Rubber tracks throw mud and stones at three places on a carrier's hull, and we'd like one guard to suit them all, 600 a year. Two are air outlets in the upright side walls, 80 mm long and 32 mm high. From an outlet's centre, the fender's underside is 24 mm up and the running track 44 mm down. Air must leave as freely as through the opening itself.

The third is a cable that leaves a gland in the wall, 24 mm across flats with its axis 18 mm below the fender, and goes up through a 25 mm grommet centred 101 mm out from the wall. A frame stands 120 mm out.

One plain U-channel does both jobs if it is turned: against the wall over an outlet, or open side up beneath the fender as a trough for the cable. It is 1.21 mm S235 sheet, laser-cut, bent twice and welded on.

The length is 116 mm. As a trough it passes under the whole grommet and stops 4 mm short of the frame. Over an outlet it overlaps the opening by 18 mm at each end, so stones that come steeper than atan(33.8 / 18) = 62° to the wall can't fly straight in. Flatter ones can still slant in through an open end, and then meet only the filter mesh behind the opening. That mesh is stick-on fabric and must become woven steel, just as open, bonded to the wall with epoxy.

Outside it is 46 mm wide, which fits under the fender with 1 mm to spare and stays 21 mm above the track. At 35 mm deep, its two open ends give 2 × 43.6 × 33.8 = 2,950 mm² for air, more than the outlet's 2,560. The same depth leaves about 3 mm under the corners of the gland's hexagon.

CAD program (CadQuery, mm):

```python
"""Guard channel."""

import math
import cadquery as cq

GA18 = 1.21
GUARD_W, GUARD_D, GUARD_L = 46, 35, 116  # channels keep what the tracks throw up off the outlets and the cable


def bend_radius(thickness):
    return math.ceil(thickness)


channel = (
    cq.Workplane("XY", origin=(0, 0, -GUARD_D))
    .box(GUARD_L, GUARD_W, GUARD_D, centered=(True, True, False))
    .faces("<Z")
    .edges("|X")
    .fillet(bend_radius(GA18) + GA18)
)

inside = (
    cq.Workplane("XY", origin=(0, 0, -GUARD_D + GA18))
    .box(GUARD_L, GUARD_W - 2 * GA18, GUARD_D - GA18, centered=(True, True, False))
    .faces("<Z")
    .edges("|X")
    .fillet(bend_radius(GA18))
)

guard = channel.cut(inside)

result = guard
```
